We need the front shelf of the robot's hull, which also holds up the front of the nose cover. In mm, x across, y forward of the wheelbase's middle, z above the road:

- The floor's front upright ends at z 190, between y 225 and 228. The side plates' inner faces are at x = ±222.
- Below runs a drive tube 130 across, axis at z 113, which is adjusted between y 307 and 320. Two cable glands on it, 31 across, rise to z 218 at x -166 and -128.
- A terminal box sits on top at y 290, with M5 screws at x ±45 and 47 ahead and behind.
- The nose's strip lies at z 246 along y 392, with M6 nuts at x ±93 and ±172. In plan the nose tapers from x ±310 at y 235 to ±205 at y 410.
- An M6 earth stud goes at (160, 260).

It carries about 4 kg, outdoors. Quantity: 40 a year.

The two levels, z 190 at the floor's upright and z 246 under the nose, suggest one sheet folded into a step. I use 3 mm 5052-H32, laser cut and bent twice at an inside radius of 4, then welded to floor and sides.

The shelf lies on the upright's top edge, which locates it for welding. Its underside is 12 mm above the drive tube. At y 365 the sheet turns up and at z 243 forward again, into a lip whose top is the nose's seat. The step also stiffens the bow across its 444 mm.

The glands must move with the tube, so their window is 80 x 55: the 13 mm of travel and at least 5 more at each end. The lip's corners are cut off at an angle to follow the nose's taper.

Holes of 7.5 let M6 screws come up from below. The terminal box gets clinch nuts in 6.4 holes, and the earth stud's spot stays free of paint.

The part in CadQuery (millimetres):

```python
"""Hull bow."""

import cadquery as cq

WHEELBASE = 620
AXLE_Y = WHEELBASE / 2
SKIN_T = 2
SILL_Z = 246
NOSE_Y = 410
NOSE_X = 205
HULL_X = 222
HULL_T = 3
HULL_BEND_R = 4
WELL_Y = 228
SHELF_Z = 190
BOW_Y = 365
TENSION_TRAVEL = 13  # of the front module: 3 back and 10 forward, which takes up 1% of a track
TENSION_MIDDLE = 3.5
GLAND_WINDOW = (80, 42)
EARTH_STUDS = {"tail": (-100, -285), "bow": (160, 260), "floor": (-195, -10), "belly": (-120, -40)}  # each in a spot of 20 that is masked from the paint
STUD_D = 6
STRIP_SIZE = (370, 32)
STRIP_SCREWS_X = (-172, -93, 93, 172)
TERMINAL_BOX_Y = 290
BOSS_STATIONS = (-166, -128)
CLINCH_HOLE = {4: 5.4, 5: 6.4, 6: 8.7}
FAR = 1000


def corners(x, y, at=(0, 0)):
    return [(at[0] + i * x, at[1] + j * y) for i in (-1, 1) for j in (-1, 1)]


TERMINAL_BOX_SCREWS = corners(45, 47, (0, TERMINAL_BOX_Y))
GLANDS_X = -sum(BOSS_STATIONS) / 2
STRIP_Y = NOSE_Y - SKIN_T - STRIP_SIZE[1] / 2

lip, end = SILL_Z - HULL_T, NOSE_Y - SKIN_T - 1

# folded sheet: shelf, bow wall and lip
part = (
    cq.Workplane("YZ")
    .polyline([
        (WELL_Y - HULL_T, SHELF_Z),
        (BOW_Y, SHELF_Z),
        (BOW_Y, lip),
        (end, lip),
        (end, SILL_Z),
        (BOW_Y - HULL_T, SILL_Z),
        (BOW_Y - HULL_T, SHELF_Z + HULL_T),
        (WELL_Y - HULL_T, SHELF_Z + HULL_T),
    ])
    .close()
    .extrude(HULL_X, both=True)
)
for y, z, radius in [
    (BOW_Y, SHELF_Z, HULL_BEND_R + HULL_T),
    (BOW_Y - HULL_T, SHELF_Z + HULL_T, HULL_BEND_R),
    (BOW_Y, lip, HULL_BEND_R),
    (BOW_Y - HULL_T, SILL_Z, HULL_BEND_R + HULL_T),
]:
    part = part.edges(cq.selectors.NearestToPointSelector((0, y, z))).fillet(radius)

# slanted corners of the lip
corner = (
    cq.Workplane("XY")
    .polyline([(HULL_X, BOW_Y + 14), (HULL_X, end), (NOSE_X - 3, end)])
    .close()
    .extrude(FAR)
)
part = part.cut(corner).cut(corner.mirror("YZ"))

# screw and stud holes
part = (
    part.copyWorkplane(cq.Workplane("XY", origin=(0, 0, SILL_Z)))
    .pushPoints([(x, STRIP_Y) for x in STRIP_SCREWS_X])
    .hole(7.5)
    .pushPoints([EARTH_STUDS["bow"]])
    .hole(STUD_D)
    .pushPoints(TERMINAL_BOX_SCREWS)
    .hole(CLINCH_HOLE[5])
)

# gland window
window = (
    cq.Workplane("XY")
    .center(-GLANDS_X, AXLE_Y + TENSION_MIDDLE)
    .rect(GLAND_WINDOW[0], GLAND_WINDOW[1] + TENSION_TRAVEL)
    .extrude(FAR)
    .edges("|Z")
    .fillet(15)
)
result = part.cut(window)
```
